The plates of a check valve hang on an upright 6 mm pin, by lugs of cast stainless steel. A bearing is needed for each lug, to keep steel from rubbing on steel.

- Lug: 5.5 mm thick, eye 13 mm across, hole 8.5 mm. The bearing must stay in it by itself.
- Beyond the lug's outer face there is either another lug, 3.0 mm away, or the wall of an 80 mm bore, 3.1 mm away on the pin axis. One design must suit both.
- Thrust: 1.6 N, the weight of two plates. Sideways load: about 30 N.
- The plate must be free to shift about 0.25 mm in any direction across the pin, so that it can lie flat on its seat.
- Water and mild chemicals, 5 to 80 °C, with no lubricant.
- 12,000 a year.

PTFE runs dry against stainless steel and resists the chemicals, and the loads are small. It can't be injection moulded, so the part is turned and parted off rod.

One piece does both jobs. A 2.5 mm flange takes the thrust, and a spigot lines the lug. The spigot is 8.6 mm in diameter, so it presses into the hole with 0.1 mm of interference. At 5 mm long it stays inside the lug, and a 0.3 mm chamfer starts it. PTFE creeps, and after hot water the grip may be gone when the valve cools. The press fit therefore only has to hold until the valve is together: from then on the wall or the other lug, never more than about 1 mm from the flange, keeps the spigot in its hole.

A 6.5 mm bore would give the plate its 0.25 mm of freedom on the pin, but the press fit closes the bore by about 0.1 mm inside the lug. That would leave 0.2 mm, which is 0.05 mm short, so the bore is turned to 6.6 mm. Once pressed in, it measures about 6.5 mm, and the plate has its 0.25 mm. The flange matches the 13 mm eye. Outside an 11 mm flat its face falls away by 0.15 mm, to follow the curved wall instead of riding on a sharp corner. Against another lug, the flat does the work.

CAD program (CadQuery, mm):

```python
"""Thrust washer. The lug's face is z = 0; the spigot points to -z."""

import math
import cadquery as cq

CHAMBER_D = 80
LUG_D = 13
LUG_HOLE_D = 8.5
WASHER_T, WASHER_FACE_D = 2.5, 11  # outside its flat face it is crowned to the chamber's bore
WASHER_BORE = 6.6  # the press fit closes it to 6.5 in the lug, where the play on the pin lets the plate lie flat on its seat
SPIGOT_D, SPIGOT_L, SPIGOT_CHAMFER = LUG_HOLE_D + 0.1, 5, 0.3
WALL_Y = math.sqrt(CHAMBER_D ** 2 - WASHER_FACE_D ** 2) / 2
CROWN = WALL_Y - math.sqrt(CHAMBER_D ** 2 - LUG_D ** 2) / 2

result = (
    cq.Workplane("XZ")
    .polyline([
        (WASHER_BORE / 2, WASHER_T),
        (WASHER_FACE_D / 2, WASHER_T),
        (LUG_D / 2, WASHER_T - CROWN),
        (LUG_D / 2, 0),
        (SPIGOT_D / 2, 0),
        (SPIGOT_D / 2, -SPIGOT_L + SPIGOT_CHAMFER),
        (SPIGOT_D / 2 - SPIGOT_CHAMFER, -SPIGOT_L),
        (WASHER_BORE / 2, -SPIGOT_L),
    ])
    .close()
    .revolve(360, (0, 0, 0), (0, 1, 0))
)
```
